This plate joins a rotary actuator to the tilting bracket behind it on a glass-lifting machine. The actuator's mount is 120 mm wide and 156 mm high. From its lower edge and centreline, its six M12 threads, 23 mm deep, lie 48 mm to each side at heights of 21, 78 and 135 mm. The bracket's two upright 12 mm plates meet the back 44 mm apart and reach 148 mm up. The pane and its carrier pull the mount forward and down with a moment of 2.0 kN m. An angle sensor sits between the bracket plates on two M5 screws, on the centreline at 71 and 129 mm. Outdoor use; 40 a year.

If the joint pries about its lower edge, each top screw pulls with 2.0 kN m x 135 / 49,500 mm² = 5.5 kN. That force acts 14 mm outside the bracket plate. On a strip as wide as the 57 mm screw spacing, it bends a 15 mm plate to about 36 MPa. I keep this thickness for stiffness and because M12 x 35 screws then engage by 20 mm.

The plate is S355, laser-cut, drilled and tapped, then welded to the bracket. It is 130 mm wide and as high as the mount, so the whole joint face is backed.

The six 13.5 mm holes allow for weld distortion. The screws go in from behind: an 18 mm socket head leaves 5 mm to the bracket plate, room for a small weld. The two M5 holes for the sensor are tapped straight into the plate, so no nuts are needed on the joint face.

The part in build123d (millimetres):

```python
"""Head face. The origin is on the centreline, 36 above the lower edge, on the back; y is up and z points to the actuator."""

import math
from build123d import *

SENSOR_FEET = (-29, 29)
FACE_T = 15
FACE_Y = (-36, 120)
FACE_SCREWS = [(z, y) for z in (-48, 48) for y in (-15, 42, 99)]
HEAD_SENSOR_Y = 64  # on the back of the head's face


def upward(wire):
    face = Face(wire)
    return face if face.normal_at().Z > 0 else -face


def outline(*corners):
    """A face through corners (x, y), or (x, y, radius) where the corner is rounded."""
    face = upward(Wire.make_polygon([c[:2] for c in corners]))
    for x, y, radius in (c for c in corners if len(c) == 3 and c[2]):
        face = face.fillet_2d(radius, [min(face.vertices(), key=lambda v: math.hypot(v.X - x, v.Y - y))])
    return face


def rectangle(xs, ys, radius=0):
    return outline((xs[0], ys[0], radius), (xs[1], ys[0], radius), (xs[1], ys[1], radius), (xs[0], ys[1], radius))


def about(size, centre=0):
    return centre - size / 2, centre + size / 2


def holes(d, spots):
    with Locations(*spots):
        Hole(d / 2)


def along_y(at, offsets):
    return [(at[0], at[1] + offset) for offset in offsets]


with BuildPart() as part:
    extrude(rectangle(about(130), FACE_Y, 8), FACE_T)
    holes(13.5, FACE_SCREWS)
    holes(5, along_y((0, HEAD_SENSOR_Y), SENSOR_FEET))

result = part.part
```
